Sealed hull of a skid-steered sewer crawler; it carries everything else. Datum: middle of the front axle; x sideways, y rearward, z up, in mm.
1. Side faces at x ±45. Wheel bearing housings at y 0 and 324: 50 spigot, six M3 on a 58 circle.
2. On each side, idler pins of 10 at y 54, 108, 216, 270; one 12 shaft through both walls at y 162. Gears are 57 across, outer faces at x 37.
3. Two drive units hang from z 31 by M5 screws at (20, 123.5), (-15, 123.5), (-20, 200.5), (15, 200.5).
4. Launcher stack on z 42: M6 at x ±24, y -4 and 100; 6 mm dowels at (-22, 14), (22, 64).
5. Tether bracket at y 504: M5 at x ±14.2, z 12.5 and 31.5.
6. A 68 x 96 board over a converter, reached from above.
7. Lifted by the stack, 600 N. Sewage outside, up to 0.7 bar gas inside. Weight helps traction.
8. 60 a year.
9. Through the deck: M12 x 1.5 at (-6, 285) for the launcher's cable socket, M8 at (20, 285) for the gas fill valve. Front face: M8 at x 0, z 33 for the 0.7 bar relief valve. Rear face: M12 x 1.5 at x 0, z 22 for the tether's gland.
10. M3 in the bay's floor: converter at x ±20, y 379 and 451; board posts at x ±30, y 374 and 456; earth screw at (-28, 478).
11. A sole plate under the whole hull and a lid over the bay, each on a flat gasket, held by M4 screws.

Weight is welcome here, so I mill the hull from a brass block, 90 x 71 x 544 mm, and nickel plate it. About a litre of metal remains, some 8.8 kg, and brass cuts freely in such deep rooms.

The gear room opens downward, so gears and drive units go in from below. The electronics bay opens upward, behind an 8 mm wall with a cable way over it. Either can be opened alone.

The gear room's side walls are 7 mm, which leaves 1 mm beside the gears. The deck is 11 mm. The stack's blind M6 holes end 11.6 mm down and would break through, so two ribs thicken the deck to 12.7 mm there and keep the gas in. The M5 screws do pass through the deck; their counterbores give flat seats for sealing washers. The centre shaft's bores widen outside for an O-ring.

Corners in the gear room have 6.5 mm radii, for a 12 mm cutter.

The part in FreeCAD (millimetres):

```python
"""Tractor body."""

import math

import FreeCAD as App
import Part
from FreeCAD import Vector

X, Y, Z = Vector(1, 0, 0), Vector(0, 1, 0), Vector(0, 0, 1)  # left, backward, up
SEAT = 0.02
WHEELBASE = 324
BODY_HALF, BODY_TOP, BODY_BOTTOM, BODY_FRONT = 45, 42, -29, -40
BODY_TAIL, BODY_WALL, CEILING = 504, 7, 31
RELIEF_Z = 33
GEAR_ROOM = (-33, 357)
BAY = (365, 490)
BAY_FLOOR = -22
MIDDLE = WHEELBASE / 2
TRAIN_MODULE = 1.5
TRAIN_TEETH = 36
TRAIN_PITCH = TRAIN_MODULE * TRAIN_TEETH
PIN_D = 10
PIN_STATIONS = [k * TRAIN_PITCH for k in range(1, 6)]
IDLER_STATIONS = [y for y in PIN_STATIONS if y != MIDDLE]
CENTRE_D = 12
MOTOR_X = 2.5
MOTOR_FACE = MIDDLE - 45
MOUNT_FACE = MIDDLE - 32
SPIGOT_D = 50
AXLE_FLANGE = 4.5
TRACTOR_BOARD_Y = 415
BOARD_POST = 20
TAIL_Z = 22
DECK_SOCKET, DECK_VALVE = (-6, 285), (20, 285)
RISER_DOWELS = [(-22, 14), (22, 64)]
RISER_RIBS = (-4, 100)
HERE = App.Placement()
SIDES = [HERE, App.Placement(Vector(0, WHEELBASE, 0), App.Rotation(Z, 180))]  # the right drive is the left one turned end for end
AXLES = [side * App.Placement(Vector(0, y, 0), App.Rotation()) for side in SIDES for y in (0, WHEELBASE)]


def bolt_circle(d, count, start=45, centre=(0, 0)):
    turns = [math.radians(start + 360 * k / count) for k in range(count)]
    return [(centre[0] + d / 2 * math.cos(t), centre[1] + d / 2 * math.sin(t)) for t in turns]


class Screws:
    def __init__(self, m, length, grip, way, seats):
        self.m = m
        self.length = length
        self.grip = grip
        self.way = way
        self.seats = seats


PITCH = {1.6: 0.35, 2: 0.4, 2.5: 0.45, 3: 0.5, 4: 0.7, 5: 0.8, 6: 1, 8: 1.25, 12: 1.5, 16: 1, 20: 1.5}
CLEARANCE = {1.6: 1.8, 2: 2.4, 2.5: 2.9, 3: 3.4, 4: 4.5, 5: 5.5, 6: 6.6, 8: 9}
COUNTERBORE = {1.6: 3.3, 2: 4.2, 2.5: 5, 3: 6, 4: 7.6, 5: 9.5, 6: 11, 8: 14}
WALL_MID = BODY_HALF - BODY_WALL / 2
SOLE_SCREWS = Screws(4, 10, 3.2, -Z, [(s * (BODY_HALF - 3), y, BODY_BOTTOM - 3.2) for s in (1, -1) for y in (-29, 34, 77, 120, 162, 204, 247, 290, 356, 423, 490)])
LID_SCREWS = Screws(4, 10, 2.9, Z, [(s * WALL_MID, y, BODY_TOP + 2.9) for s in (1, -1) for y in (339, 391, 443, 495)])
FLANGE_SCREWS = Screws(3, 8, AXLE_FLANGE, X, [(BODY_HALF + AXLE_FLANGE, y, z) for y, z in bolt_circle(58, 6, 0)])
MOUNT_SCREWS = Screws(5, 16, 6, Z, [(MOTOR_X + s * 17.5, (MOTOR_FACE + MOUNT_FACE) / 2, CEILING + 6) for s in (1, -1)])
EARTH_SCREW = Screws(3, 6, 0.5, Z, [(-28, 478, BAY_FLOOR + 0.5)])
CONVERTER_SCREWS = Screws(3, 8, 3, Z, [(s * 20, TRACTOR_BOARD_Y + t * 36, BAY_FLOOR + 3) for s in (1, -1) for t in (1, -1)])
TRACTOR_BOARD_HOLES = [(s * 30, t * 41) for s in (1, -1) for t in (1, -1)]
TRACTOR_BOARD_SCREWS = Screws(3, 6, 1.6, Z, [(x, TRACTOR_BOARD_Y + y, BAY_FLOOR + BOARD_POST + 1.6) for x, y in TRACTOR_BOARD_HOLES])
CLEVIS_SCREWS = Screws(5, 16, 8, Y, [(s * 14.2, BODY_TAIL + 8, TAIL_Z + t * 9.5) for s in (1, -1) for t in (1, -1)])
RISER_SCREWS = Screws(6, 120, 113.5, Z, [(s * 24, y, BODY_TOP + 113.5) for s in (1, -1) for y in RISER_RIBS])


def facing(at, way):
    """The place at a point with its z along way."""
    return App.Placement(Vector(*at), App.Rotation(Z, way))


def block(xs, ys, zs, r):
    """A box; r rounds its upright edges."""
    box = Part.makeBox(xs[1] - xs[0], ys[1] - ys[0], zs[1] - zs[0], Vector(xs[0], ys[0], zs[0]))
    return box.makeFillet(r, [e for e in box.Edges if e.BoundBox.ZLength > 1])


def disc(centre, d, start, end):
    return Part.makeCylinder(d / 2, end - start, Vector(centre[0], centre[1], start))


def holes(seats, way, profile, at=HERE):
    """One hole of (diameter, height above the seat) at each seat."""
    points = [(0, profile[0][1]), *profile]
    if profile[-1][0]:
        points.append((0, profile[-1][1]))
    points.append(points[0])
    section = Part.Face(Part.makePolygon([Vector(d / 2, 0, h) for d, h in points]))
    hole = section.revolve(Vector(0, 0, 0), Z, 360)
    return [hole.transformed((at * facing(seat, way)).toMatrix()) for seat in seats]


def reamed(seats, way, d, depth, at=HERE):
    """Blind dowel holes, with the pilot drill's end under them."""
    return holes(seats, way, [(d - SEAT, 0), (d - SEAT, -depth), (d - 0.2, -depth), (d - 0.2, -depth - 1), (0, -depth - 1 - 0.3 * (d - 0.2))], at)


def tap_drill(m):
    return 6.8 if m == 8 else round(m - PITCH[m], 2)


def tapped(seats, way, m, depth, at=HERE):
    core, end = tap_drill(m), -depth - 2 * PITCH[m]
    return holes(seats, way, [(m, 0), (m, -depth), (core, -depth), (core, end), (0, end - 0.3 * core)], at)


def thread_depth(screws):
    return screws.length - screws.grip + 1.6 * PITCH[screws.m]


def threads_for(screws, through=0, at=HERE):
    """The tapped holes of a set of screws: blind, or through a wall so thick."""
    seats = [Vector(*seat) - screws.way * screws.grip for seat in screws.seats]
    if through:
        return holes(seats, screws.way, [(screws.m, 0), (screws.m, -through)], at)
    return tapped(seats, screws.way, screws.m, thread_depth(screws), at)


def holes_for(screws, sink, at=HERE):
    """The clearance holes of a set of screws, counterbored up to sink above the seat."""
    d, head = CLEARANCE[screws.m], COUNTERBORE[screws.m]
    return holes(screws.seats, screws.way, [(head, sink), (head, 0), (d, 0), (d, -screws.grip)], at)


BONDED_SEAL = (5.7, 6.8, 9, 1)  # bore of the lip; bore, outside and thickness of the steel ring

inside = BODY_HALF - BODY_WALL
body = block((-BODY_HALF, BODY_HALF), (BODY_FRONT, BODY_TAIL), (BODY_BOTTOM, BODY_TOP), 2)
body = body.cut(block((-inside, inside), GEAR_ROOM, (BODY_BOTTOM, CEILING - 1.7), 6.5))
for ys in zip([GEAR_ROOM[0], *[y + 7 for y in RISER_RIBS]], [*[y - 7 for y in RISER_RIBS], GEAR_ROOM[1]]):  # two ribs keep the riser's threads blind
    body = body.cut(block((-inside, inside), ys, (0, CEILING), 6.5))
body = body.cut(block((1 - inside, inside - 1), BAY, (BAY_FLOOR, BODY_TOP), 8.5))
body = body.cut(block((-24, 24), (342, 385), (14, BODY_TOP), 8.5))  # cable way between the rooms
body = body.removeSplitter()

cuts = []
for axle in AXLES:
    cuts += holes([(BODY_HALF, 0, 0)], X, [(SPIGOT_D + 2 * 0.6, 0), (SPIGOT_D, -0.6), (SPIGOT_D, -5), (36, -5), (36, -BODY_WALL)], axle)
    cuts += threads_for(FLANGE_SCREWS, at=axle)
for side in SIDES:
    cuts += holes([(BODY_HALF, y, 0) for y in IDLER_STATIONS], X, [(PIN_D, 0), (PIN_D, -BODY_WALL)], side)
    cuts += holes_for(MOUNT_SCREWS, 7, side * App.Placement(Vector(0, 0, -BONDED_SEAL[3]), App.Rotation()))
    ring = CENTRE_D + 2.5
    cuts += holes([(BODY_HALF, MIDDLE, 0)], X, [(ring + 2 * 0.3, 0), (ring, -0.3), (ring, -2.3), (CENTRE_D, -2.3), (CENTRE_D, -BODY_WALL)], side)  # the centre shaft, and its O-ring
for screws in (SOLE_SCREWS, LID_SCREWS, CLEVIS_SCREWS, RISER_SCREWS):
    cuts += threads_for(screws)
for screws in (CONVERTER_SCREWS, EARTH_SCREW):  # the sole gasket shuts the holes in the bay's floor
    cuts += threads_for(screws, BAY_FLOOR - BODY_BOTTOM)
cuts += holes([(x, y, BAY_FLOOR) for x, y, _ in TRACTOR_BOARD_SCREWS.seats], Z, [(3, 0), (3, BODY_BOTTOM - BAY_FLOOR)])
cuts += reamed([(*c, BODY_TOP) for c in RISER_DOWELS], Z, 6, 6)
cuts.append(disc(DECK_SOCKET, 12, CEILING, BODY_TOP))  # M12 x 1.5
cuts.append(disc(DECK_VALVE, 8, CEILING, BODY_TOP))  # M8
cuts += tapped([(0, BODY_FRONT, RELIEF_Z)], -Y, 8, 9.5)
cuts.append(Part.makeCylinder(12 / 2, BODY_TAIL - BAY[1], Vector(0, BAY[1], TAIL_Z), Y))  # gland M12 x 1.5

result = body.cut(cuts).removeSplitter()
Part.show(result)
```
